Forty small bearings a year, please, for ankle hinges on a walking aid. Each sits in an aluminium leaf 4 mm thick, in an 8 mm H7 hole, and turns on a ground steel pin of 5.95 mm. On the leg's side a second leaf swings past. The faces of the two leaves are 1.55 mm apart, and they must never touch. Allow 0.15 mm of end play there. On the outer side a loose washer runs against the leaf.

The load is 120 N in each stride and 300 N in a stumble. The hinge swings up to 41° about once a second, with sweat, some dust and nobody to oil it.

With no oil and slow swinging, a plain plastic bearing is enough. Only the 3.85 mm of length inside the leaf carry, since the bore stays wider under the flange. Over that and a 6 mm pin, 120 N is about 5 MPa and 300 N about 13 MPa. Acetal bears that, runs dry on ground steel and takes up little moisture.

A flange 12 mm across and 1.4 mm thick fills the gap between the leaves except for the 0.15 mm of play, so it is the thrust face too. The body is 8.06 mm across and presses into its hole, with a 0.3 mm chamfer to start it. Pressing closes the bore by about 0.07 mm, so I turn it to 6.1 mm, and 0.08 mm of running play remains.

The body ends 0.15 mm below the leaf's outer face, so the washer runs on the leaf. Seat and bore are turned in one chucking to keep them concentric.

The model, in CadQuery:

```python
"""Pivot bush."""

import cadquery as cq

LEAD_IN = 0.3  # chamfer at the free end of the body
LEAF_T = 4
PIN_D = 6
BUSH_D = 8
BUSH_FLANGE_D = 12
BUSH_FLANGE_T = 1.4
BUSH_TIGHT = 0.06
END_PLAY = 0.15
BUSH_BORE = PIN_D + 0.1


def turned(profile):
    """A solid of revolution about z from its half section, as (diameter, z)."""
    return (
        cq.Workplane("XZ")
        .polyline([(d / 2, z) for d, z in profile])
        .close()
        .revolve(360, (0, 0), (0, 1))
    )


def pivot_bush_profile():
    tight, end = BUSH_D + BUSH_TIGHT, BUSH_FLANGE_T + LEAF_T - END_PLAY
    return [(tight - 2 * LEAD_IN, end), (tight, end - LEAD_IN), (tight, BUSH_FLANGE_T), (BUSH_FLANGE_D, BUSH_FLANGE_T), (BUSH_FLANGE_D, 0)]


profile = pivot_bush_profile()

result = turned([(BUSH_BORE, profile[0][1]), *profile, (BUSH_BORE, 0)])
```
